- Passive link in a robot's leg, between a hip pivot and a knee pivot 125 mm apart.
- A plastic hinge block, 39.4 mm wide and 8 mm thick, sits at each end, both on the same face of the link. Each pivot is at mid-thickness of its block, 4 mm off that face. From its pivot, each block has two M3 bolts 22 mm along at ±7.5 mm, and two 2 mm spring pins 18 mm along at ±10.5 mm. The pins must keep both pivots parallel.
- In walking it carries up to about 70 N along its length. A rubber band also pulls on the knee block, 22 mm from its pivot, with up to about 13 N across the link's flat.
- When a lifted leg straightens without power, a rubber stop at the knee puts a couple of up to 2.1 N m into the knee block, bending the link across its flat.
- Two a year; indoor use. Light weight matters, since it swings with every step.

With a pivot at each end the link takes no drive torque. The band bends it with only 13 × 103 × 22 / 125 = 236 N mm, and the load along it, which runs from pivot to pivot 5 mm off the strip's middle, with 70 × 5 = 350 N mm. Even together they make only 586 / 14.8 = 40 MPa between the bolt holes, so flat strip is enough: 28.6 × 2 mm 6063-T6, sawn to 95 mm and drilled. It would buckle only at about π² × 69,000 × 19 / 125² = 830 N, against 70 N.

The knee stop decides the thickness. Its couple falls off toward the hip, so at the bolt holes, 103 mm from the hip pivot, 2.1 N m becomes 1.73 N m. Between two 3.2 mm holes the strip has 22.2 × 2² / 6 = 14.8 mm³, which gives 117 MPa. The alloy yields near 210.

The bolts have clearance holes and only clamp. The pins go into 2.0 mm holes and grip there, which sets the angle of each block. The strip ends 15 mm from each pivot, 3 mm beyond the pins' centres.

The model, in build123d:

```python
"""Upper bar. The hip pivot is at y = 0; the hinge blocks lie on the face at z = 0, so both pivots' axes are at z = -4."""

from types import SimpleNamespace
from build123d import *

upper_length = 125              # upper bar, pivot to pivot
driven_length = 132.5           # along the driven bar, knee servo axis to pivot
knee_pitch = 50                 # between the shin's two pivots
shin_length = 176               # upper knee pivot to ankle
clear = {2: 2.2, 2.5: 2.7, 3: 3.2, 4: 4.5, 5: 5.5}
dowel_d = 2
grid = 8                        # hole pitch of the servo brackets
square = [(x, y) for x in (-grid, grid) for y in (-grid, grid)]
dowel_pair = [(0, -grid), (0, grid)]
medium = SimpleNamespace(width=35.6, head=12.5, tail=38.1, thick=35.5, ledge=15, flange=3.5, waist=13.5, rib=11.5, shoulder=12.5, corner=6,
                         side_y=15, side_z=(8, 25), tail_y=8.5, tail_z=34.5, screw=2.5,
                         span=41, horn_d=20.5, horn_t=3.5, circle=16, count=8, horn_screw=2, centre_screw=2.5)
large = SimpleNamespace(width=40.2, head=13, tail=48.1, thick=41, ledge=17.5, flange=4, waist=15.8, rib=13, shoulder=13, corner=7,
                        side_y=17.3, side_z=(8, 30), tail_y=11, tail_z=45, screw=2.5,
                        span=45, horn_d=28, horn_t=4, circle=22, count=8, horn_screw=2.5, centre_screw=3)
black = SimpleNamespace(servo=large, width=28, reach=27, tip=14, corner=13.5, bolt=2.5, windows=(), pinholes=None)
frame_along = sum(medium.side_z) / 2
u_depth = 25
block_bolt = (7.5, 22)
block_dowel = (10.5, 18)
bar_width, bar_t, angle_leg = 28.575, 2, 15.875               # stock 1 1/8 in strip and 1 1/8 x 5/8 in angle
bar_short = 15                  # a bar ends this far from its pivot
shin_top, shin_end = u_depth / 2, shin_length - 3
block_bolts, block_dowels = ([(-x, y), (x, y)] for x, y in (block_bolt, block_dowel))
upper_holes, upper_dowels = ([(x, y) for x, end in points for y in (end, upper_length - end)] for points in (block_bolts, block_dowels))
driven_holes, driven_dowels = ([(x, driven_length - end) for x, end in points] for points in (block_bolts, block_dowels))
shin_dowels = [(x, y + at) for at in (0, knee_pitch) for x, y in dowel_pair]
shin_holes = [(x, y + at) for at in (0, knee_pitch) for x, y in square]
ankle_holes = [(x, y + shin_length - frame_along) for x, y in square]


def make_bar(start, end, holes, flange=0):
    """Strip along y, from z = 0 to its thickness. With flange 1 or -1 it is an angle whose short leg stands up on that side."""
    with BuildPart() as bar:
        with BuildSketch(Plane.XZ.offset(-start)):
            Rectangle(bar_width, bar_t, align=(Align.CENTER, Align.MIN))
            if flange:
                with Locations((flange * (bar_width - bar_t) / 2, 0)):
                    Rectangle(bar_t, angle_leg, align=(Align.CENTER, Align.MIN))
        extrude(amount=start - end)
        for d, points in holes.items():
            with Locations(*points):
                Hole(d / 2)
    return bar.part


bars = {"upper": (bar_short, upper_length - bar_short, {clear[3]: upper_holes, dowel_d: upper_dowels}),
        "driven": (-black.width / 2, driven_length - bar_short, {clear[2.5]: square, clear[3]: driven_holes, dowel_d: dowel_pair + driven_dowels}),
        "shin": (-shin_top, shin_end, {clear[2]: shin_holes, clear[2.5]: ankle_holes, dowel_d: shin_dowels})}

result = make_bar(*bars['upper'])
```
